- Connects the series tuning capacitor to the output pin inside an RF matching box for plasma chambers.
- Datum: centre of the pin's top face, which is level, 17.8 mm round with flats 15 mm apart, and has an M6 thread.
- The capacitor's terminal is an upright face, 24 mm across, that looks left. Its M6 thread lies 15 mm right, 38 mm back and 45 mm above the datum.
- Current: 38.7 A rms at 13.56 MHz. Voltage to earth: 4.4 kV peak, of which 2.5 kV is DC.
- Four earthed screw heads, 7 mm across, stand on a 100 mm circle round the pin, at 45° to the box's sides. Their tops are 14 mm below the datum. Keep more than 10 mm of air to them.
- Surrounding air reaches 52 °C.
- 300 a year.

At 13.56 MHz the current stays in the outer 0.02 mm of the metal, so surface counts and thickness does not. I therefore use a wide, thin strap: 40 mm across at the capacitor, in 1 mm copper, with silver on the surface that carries the 38.7 A.

One terminal is level and the other upright, with a 38 mm sideways offset between them. The offset is cut into the flat blank, so a laser and a single bend make the part. The upright runs 15 mm past its hole and covers the whole 24 mm terminal.

At 4.4 kV a sharp corner concentrates the field and invites arcing. The five free corners have 10 mm radii, and tumbling takes off the burrs before plating. The strap's left edge stays 18 mm from the nearest earthed screw head: 12 mm sideways and 14 mm in height.

Both holes are 6.6 mm, which gives the M6 screws a little room for misalignment.

CAD program (CadQuery, mm):

```python
"""Output strap."""

import math

import cadquery as cq

CLEAR = {2.5: 2.9, 3: 3.4, 4: 4.5, 5: 5.5, 6: 6.6}
OUT_X = 60
OUT_Y = 182
PIN_TOP = 25
AXIS_Z = 70
TUNE_Y = 220
CAP_X = 215
CAP_L = 140
STRAP_T = 1
OUT_STRAP_W = 40


def flange(place, length, depth, t):
    """A square bend of inside radius t that leaves the sheet along x and rises along z."""
    c = math.sqrt(0.5)
    return (
        cq.Workplane("XZ", origin=place)
        .moveTo(0, 0)
        .threePointArc((2 * t * c, 2 * t * (1 - c)), (2 * t, 2 * t))
        .lineTo(2 * t, depth)
        .lineTo(t, depth)
        .lineTo(t, 2 * t)
        .threePointArc((t * c, t * (2 - c)), (0, t))
        .close()
        .extrude(length / 2, both=True)
    )


reach, rise = CAP_X - CAP_L - OUT_X, AXIS_Z - PIN_TOP
side, half = TUNE_Y - OUT_Y, OUT_STRAP_W / 2
root = reach - 2 * STRAP_T

strap = (
    cq.Workplane("XY", origin=(-half, -half, 0))
    .box(root + half, side + 2 * half, STRAP_T, centered=False)
    .edges("|Z")
    .edges("<X or <Y")
    .fillet(10)
    .union(flange((root, side, 0), OUT_STRAP_W, rise + 15, STRAP_T))
    .edges("|X")
    .edges(">Z")
    .fillet(10)
)

foot_hole = cq.Workplane("XY").circle(CLEAR[6] / 2).extrude(STRAP_T)
flange_hole = (
    cq.Workplane("YZ", origin=(reach, side, rise))
    .circle(CLEAR[6] / 2)
    .extrude(-STRAP_T)
)

result = strap.cut(foot_hole).cut(flange_hole)
```
